Design the lower yoke that closes a transformer's magnetic circuit. It meets three flat leg ends, all 68 mm deep: one 44.4 mm wide in the middle and two 22.2 mm wide at the outside, 133.2 mm over all. Between the legs are windows 22.2 mm wide and 66.6 mm long, punched from the same sheet.

With the leg ends as datum, the mounting panel lies 27.2 mm below, and air must remain between panel and yoke. Two M5 screws pass through the depth at 55.5 mm either side of centre, 11.1 mm below the datum. They hold a foot on each face, and their shanks need air round them in the yoke. Each half of the yoke carries 2.01 mWb peak at 60 Hz, with 1.4 T as the limit. The feet pass on a 240 N transport load along the depth. Volume is 5,000 a year.

The cheapest sheet for this yoke is already on the press. Two facing windows, each 22.2 x 66.6 mm, drop one strip of 22.2 x 133.2 mm, which is exactly the width across the legs. I use those strips in 0.35 mm M270-35A, stacked to 68 mm and welded into a block across the underside.

A height of 22.2 mm gives 22.2 x 68 x 0.96 = 1,449 mm² net, so 2.01 mWb makes 1.39 T. It also leaves 5 mm of air above the panel.

The two 6.5 mm holes leave 0.75 mm of air round the M5 shanks and lie at mid-height, with 7.85 mm of steel above and below. At the top of each end face the outline is sunk 0.4 mm, where a TIG bead joins the yoke to the outer leg. Welds on the outer surface link no net flux, so they close no turn.

The part in build123d (millimetres):

```python
"""I stack. The origin is at its middle, 11.1 mm below the leg ends; X runs along the depth and Z up to the legs."""

from build123d import *

TONGUE = 44.4
LEG = TONGUE / 2  # outer legs, yokes and the windows' width
CORE_W = 3 * TONGUE
STACK = 68  # gauged under pressure, to half a sheet
BEAD_R, BEAD_SINK = 8, 0.4
BEAD_PITCH = CORE_W + 2 * (BEAD_R - BEAD_SINK)  # between the two flutes' centres
HOLE_D = 6.5  # leaves air round the M5 shank
HOLE_PITCH = CORE_W - LEG

with BuildPart() as stack:
    with BuildSketch(Plane.YZ):
        Rectangle(CORE_W, LEG)
        with GridLocations(HOLE_PITCH, 0, 2, 1):
            Circle(HOLE_D / 2, mode=Mode.SUBTRACT)
        with Locations((0, LEG / 2)), GridLocations(BEAD_PITCH, 0, 2, 1):
            Circle(BEAD_R, mode=Mode.SUBTRACT)
    extrude(amount=STACK / 2, both=True)

result = stack.part
```
